A camera head, 39 mm wide, nods inside this piece, which itself rolls behind it. All sizes are from the point where both axes cross. The roll motor's face is 32 mm behind, the pitch motor's 28.5 mm to the left, and a bearing hub's 28.5 mm to the right. All three are 23 mm in diameter with three screws on a 14 mm circle, M2 in the motors and 2.2 mm thread-forming in the hub; the hub's centre screw has a 5.5 mm head and is driven from outside. The nodding head sweeps 28.5 mm to the rear. Two thin leads come out of the roll motor's hollow shaft: one goes into the pitch motor's, the other into that motor's face, 6 mm behind the shaft's middle. A fixed 2 mm pin, 13.4 mm below the roll axis and parallel to it, comes from the rear to 30 mm behind the axes and has to stop the roll at 45 degrees each way. A landing loads it with about 10 N. Yearly need: 120.

Three round faces on three sides of a box call for a U. Bent sheet gives it in one light piece, so I use 2.5 mm aluminium 5052-H32, which takes an inside bend of 4 mm without cracking. It is laser-cut, bent, drilled in a jig and anodised.

The back's inner face lies 29.5 mm behind the axes, 1 mm clear of the head. The strip is 17 mm high, and the stop pin sets this: at 45 degrees the pin's middle is 13.4 × cos 45° = 9.5 mm from the strip's midline, so an edge at 8.5 mm meets it. Discs of 23 mm widen the strip under the motors and the hub.

A 3.4 mm slot along the midline, from the roll shaft to the pitch shaft, takes the leads inside the sheet's thickness. It leaves 6.8 mm of metal on each side. The roll motor's screws are countersunk to stay clear of the head, and a 7.6 mm hole lets the hub's screw through.

The model, in CadQuery:

```python
"""Roll yoke."""

import math
import cadquery as cq

M2_CLEAR = 2.4
M2_HEAD = 4.5
TILT_MOTOR = (23, 9)
GIMBAL_PCD = 14
GIMBAL_BORE = 5
GIMBAL_GRIP = 2.3
GROOVE_W = 3.4
HEAD_W = 39
YOKE_T, YOKE_BACK, YOKE_H = 2.5, 29.5, 17
SHEET_BEND = 4
IDLER_BOSS = 7.6
YOKE_HALF = HEAD_W / 2 + TILT_MOTOR[1]


def polar(r, angle):
    return r * math.cos(math.radians(angle)), r * math.sin(math.radians(angle))


GIMBAL_HOLES = [polar(GIMBAL_PCD / 2, 60 + 120 * k) for k in range(3)]  # leave +x free for the leads


def sink_d(thickness):
    """The mouth of a countersink that brings an M2 head to its grip."""
    return M2_HEAD + 2 * (thickness - GIMBAL_GRIP)


def motor_seat(body, back, thickness):
    """Countersunk screw holes and the lead's bore for a gimbal motor, drilled from the back of its seat."""
    return (
        body.copyWorkplane(back)
        .pushPoints(GIMBAL_HOLES)
        .cskHole(M2_CLEAR, sink_d(thickness), 90, depth=thickness)
        .pushPoints([(0, 0)])
        .hole(GIMBAL_BORE, depth=thickness)
    )


def bent_block(half, depth, r):
    """A block from y = 0 with its two rear corners rounded."""
    return (
        cq.Workplane("XY")
        .box(2 * half, depth, YOKE_H, centered=(True, False, True))
        .edges("|Z and >Y")
        .fillet(r)
    )


band = bent_block(YOKE_HALF + YOKE_T, YOKE_BACK + YOKE_T, SHEET_BEND + YOKE_T).cut(
    bent_block(YOKE_HALF, YOKE_BACK, SHEET_BEND)
)
groove = band.intersect(
    cq.Workplane("XY").box(
        YOKE_HALF + YOKE_T, YOKE_BACK + YOKE_T, GROOVE_W, centered=(False, False, True)
    )
)

roll_disc = cq.Workplane("XZ", origin=(0, YOKE_BACK + YOKE_T, 0)).circle(TILT_MOTOR[0] / 2).extrude(YOKE_T)
pitch_disc = cq.Workplane("YZ", origin=(YOKE_HALF, 0, 0)).circle(TILT_MOTOR[0] / 2).extrude(YOKE_T)
idler_disc = cq.Workplane("YZ", origin=(-YOKE_HALF - YOKE_T, 0, 0)).circle(TILT_MOTOR[0] / 2).extrude(YOKE_T)

yoke = band.union(roll_disc).union(pitch_disc).union(idler_disc)
yoke = motor_seat(yoke, cq.Workplane("XZ", origin=(0, YOKE_BACK, 0)), YOKE_T)
yoke = motor_seat(yoke, cq.Workplane("YZ", origin=(YOKE_HALF + YOKE_T, 0, 0)), YOKE_T)
yoke = yoke.cut(groove)
yoke = (
    yoke.copyWorkplane(cq.Workplane("YZ", origin=(-YOKE_HALF, 0, 0)))
    .pushPoints([(0, 0)])
    .hole(IDLER_BOSS, depth=YOKE_T)
    .pushPoints(GIMBAL_HOLES)
    .hole(M2_CLEAR, depth=YOKE_T)
)

result = yoke
```
